An upright wall divides a charging cart into a notebook side in front and a mains side behind, and lets air and charging leads through. Heights count from the base it stands on and widths from the middle: side panels stand at 348.8 mm, with 45 mm square rails along them at the bottom and from 855 mm up, and handle reinforcements down to 771 mm; the roof is at 898 mm; shelves meet the wall at 115 and 445 mm, each bringing 185 N and sixteen dividers at 38 mm pitch, whose 18 x 3 mm tabs enter 120 mm above the shelf. Charger trays of 55 N hang behind on fixings 14 mm below and 171 mm above each shelf, at 95 and 285 mm either way, with an outlet strip fixed 70 mm above each shelf at 327 mm either way. The lower tray fixings also hold the shelf's rear flange, and the side panels are riveted on at 110, 320, 530 and 730 mm, 14 mm behind the wall's front. Earth wires run from M5 studs on the wall: to the side panels at 135 mm, 320 mm either way; to the roof at 830 mm, 260 mm to the right; and to the base at 20 mm, 230 mm to the right. The fans' 24 V lead passes through a bushed hole at 556 mm, 318 mm to the right; 3,000 a year.

One sheet of 1.2 mm DC01 steel does the whole job. It can be earthed, and a turret punch makes its many repeated holes without a special die.

It is 896 mm high and 696.8 mm wide, which leaves 0.4 mm a side. Flanges of 21 mm at both edges face the side panels and take four rivets each. The corners are notched 47 mm wide, 50 mm high at the bottom for the rails and 132 mm at the top for rails and handle reinforcements. Below the rails, the top notches stay partly open.

Each divider has its own column of holes: an 18.8 x 3.8 mm slot for the tab, a 25 mm hole for a bushed lead 197 mm above the shelf, and two air slots above that. The lead thus comes through just above its own divider. 

Tray holes are 5 mm for 4 mm rivets, to take up tolerance between the folded parts.

The model, in FreeCAD:

```python
"""Partition.

x points up from the middle of the wall's height, 448 mm above the base, y to the right and z to the rear.
SILL, MID, LINTEL, ROOF and SHELF_ZS count from the ground, 130 mm below the top of the base.
"""

import FreeCAD as App
import Part
from FreeCAD import Vector

WIDTH = 700
OPEN_H = 810
CASTER_H = 128
BAR = 45
T, BASE_T = 1.2, 2  # sheet thicknesses
SILL = CASTER_H + BASE_T + BAR
MID, LINTEL = SILL + OPEN_H / 2, SILL + OPEN_H
ROOF = LINTEL + BAR
M4_HOLE = 4.5
RIVET_HOLE = 4.2
STUD_HOLE = 5
FLOAT_HOLE = 5
PANEL_GAP = 0.4  # on each side of a folded panel, for bends and powder; its screws or rivets draw the flanges out
SLOT = (28, 5)
INNER_W = WIDTH - 2 * (T + PANEL_GAP)
SHELF_ZS = (SILL + 70, SILL + 400)
RIVET_AT = 14
TRAY_RIVET_XS = (-285, -95, 95, 285)
PARTITION_RIVET_ZS = (-340, -130, 80, 280)
PARTITION, PARTITION_LEG = (ROOF - 4 - CASTER_H - BASE_T, INNER_W), 21  # it stands on the base
PARTITION_Z, NOTCH_W, NOTCH_HS = ROOF - 4 - PARTITION[0] / 2, 47, (132, 50)  # notches for the top rails and backers, and for the bottom rails
TRAY_RIVET_UP = 38
TRAY_UPS = (-RIVET_AT - TRAY_RIVET_UP, 133)  # two trays to a row, one each side of its strip
BAYS, BAY_PITCH = 15, 38
DIVIDER_XS = [(i - BAYS / 2) * BAY_PITCH for i in range(BAYS + 1)]
DIVIDER_H = 185
DIVIDER_T = 3
DIVIDER_PLAY = 0.4
TAB_AT = 120
TAB_H = 18
GROMMET_D, GROMMET_UP, AIR_UPS = 25, DIVIDER_H + 12, (230, 262)  # above each divider
EAR = 14
STRIP = (46, 640, 44)
STRIP_UP = 70
PARTITION_EARTHS = [(SILL + 90, -320), (SILL + 90, 320), (ROOF - 70, 260), (SILL - 25, 230)]  # to the left side, the right side, the top and the base
FAN_LEAD_AT = (MID + 106, 318)
BOTH = (1, -1)


def rows(ups, xs):
    """Spots at the same heights above each shelf."""
    return [(z - PARTITION_Z + up, x) for z in SHELF_ZS for up in ups for x in xs]


def centred_box(length, width, height, x, y, z):
    """A box centred on x and y, standing on z."""
    return Part.makeBox(length, width, height, Vector(x - length / 2, y - width / 2, z))


def rounded_block(width, z, radius):
    """A block as long as the partition, its two long bottom edges rounded."""
    block = centred_box(PARTITION[0], width, PARTITION_LEG, 0, 0, z)
    edges = [e for e in block.Edges if e.BoundBox.ZMax < z + 0.1 and e.BoundBox.YLength < 0.1]
    return block.makeFillet(radius, edges)


def slot(length, width, height, x, y, z):
    """A round-ended slot along x, centred on x and y, standing on z."""
    r = width / 2
    a = length / 2 - r
    p1, p2 = Vector(x - a, y - r, z), Vector(x + a, y - r, z)
    p3, p4 = Vector(x + a, y + r, z), Vector(x - a, y + r, z)
    outline = Part.Wire([
        Part.LineSegment(p1, p2).toShape(),
        Part.Arc(p2, Vector(x + a + r, y, z), p3).toShape(),
        Part.LineSegment(p3, p4).toShape(),
        Part.Arc(p4, Vector(x - a - r, y, z), p1).toShape(),
    ])
    return Part.Face(outline).extrude(Vector(0, 0, height))


GROMMETS = rows([GROMMET_UP], DIVIDER_XS) + [(FAN_LEAD_AT[0] - PARTITION_Z, FAN_LEAD_AT[1])]
STRIP_SCREWS = rows([STRIP_UP], [s * (STRIP[1] + EAR) / 2 for s in BOTH])
TRAY_RIVETS = rows([up + TRAY_RIVET_UP for up in TRAY_UPS], TRAY_RIVET_XS)
DIVIDER_SLOT, PARTITION_STUDS = DIVIDER_T + 2 * DIVIDER_PLAY, [(z - PARTITION_Z, x) for z, x in PARTITION_EARTHS]

# A web, its outside on z = 0, with a flange folded up along each side
inside = rounded_block(PARTITION[1] - 2 * T, T, T)
partition = rounded_block(PARTITION[1], 0, 2 * T).cut(inside)

# Holes in the web
holes = []
for size, spots in [(FLOAT_HOLE, TRAY_RIVETS), (M4_HOLE, STRIP_SCREWS), (STUD_HOLE, PARTITION_STUDS), (GROMMET_D, GROMMETS)]:
    holes += [Part.makeCylinder(size / 2, 4 * T, Vector(x, y, -2 * T)) for x, y in spots]

air_slots = [slot(*SLOT, 4 * T, x, y, -2 * T) for x, y in rows(AIR_UPS, DIVIDER_XS)]
tab_slots = [
    centred_box(TAB_H + 2 * DIVIDER_PLAY, DIVIDER_SLOT, 4 * T, x, y, -2 * T)
    for x, y in rows([TAB_AT], DIVIDER_XS)
]
partition = partition.cut(holes + air_slots + tab_slots)

# Rivet holes through both flanges
rivets = [
    Part.makeCylinder(RIVET_HOLE / 2, WIDTH, Vector(MID + z - PARTITION_Z, -WIDTH / 2, RIVET_AT), Vector(0, 1, 0))
    for z in PARTITION_RIVET_ZS
]
partition = partition.cut(rivets)

notches = [
    centred_box(2 * high, 2 * NOTCH_W, 4 * PARTITION_LEG, end * PARTITION[0] / 2, s * INNER_W / 2, -2 * PARTITION_LEG)
    for end, high in zip(BOTH, NOTCH_HS)
    for s in BOTH
]
partition = partition.cut(notches)

result = partition
Part.show(result)
```
